The plastic nose cover of a cleaning robot is held by one screw on each side. Each screw needs something firm behind the cover, standing on the steel frame plate.

- Yearly need: 400, two per machine.
- Datum: the frame plate's top face.
- The M5 × 16 screw comes in from the side, 136 mm above the plate. It is square to the cover, which leans by 1.4° and rounds the robot's corner here, so the screw's head faces 17.6° forward of straight sideways.
- The cover is 3 mm thick and must be backed closely, so that the screw doesn't draw it in.
- Someone may pull the cover sideways with 200 N.
- The cover comes off for service, so the thread is used again.
- Indoors, damp.

With one screw to hold, a bracket with bends is more than the job needs. I use 16 mm round bar in S235, sawn to 148 mm and welded upright on the plate. That leaves 12 mm of bar above the screw.

The pull bends the post at its foot: 200 N × 136 mm / 402 mm³ = 68 MPa, against a yield of 235 MPa.

The M5 thread goes right through the bar, tilted by 1.4° to follow the screw. After the 3 mm cover, about 12 mm of the screw is in steel, more than twice its diameter, so the thread stands repeated use. A through hole also has no blind end to collect chips or coating. A jig sets its height and tilt. For welding, a jig also turns the post, so that the thread faces 17.6° forward of straight sideways, to the left on one post and to the right on the other. The post is powder coated with the frame, with its thread plugged at both ends, for a coated thread wouldn't take the screw.

The part in CadQuery (millimetres):

```python
"""Fascia post."""

import math
import cadquery as cq

HULL_DRAFT = 1.4
BASE_Z = 305
COVER_T = 3
FASCIA_SCREW = (-774, 441)
POST_D = 16
POST_L = FASCIA_SCREW[1] + 12 - BASE_Z
sin = lambda degrees: math.sin(math.radians(degrees))
cos = lambda degrees: math.cos(math.radians(degrees))

# The screw enters square to the drafted hull, whose outside lies this far from the post's axis.
reach = COVER_T + POST_D / 2 + 0.3
screw = cq.Plane(
    origin=(reach * cos(HULL_DRAFT), 0, FASCIA_SCREW[1] - BASE_Z),
    xDir=(0, 1, 0),
    normal=(cos(HULL_DRAFT), 0, sin(HULL_DRAFT)),
)

post = (
    cq.Workplane("XY")
    .circle(POST_D / 2)
    .extrude(POST_L)
    .cut(cq.Workplane(screw).circle(5 / 2).extrude(-(POST_D + 6)))
)

result = post
```
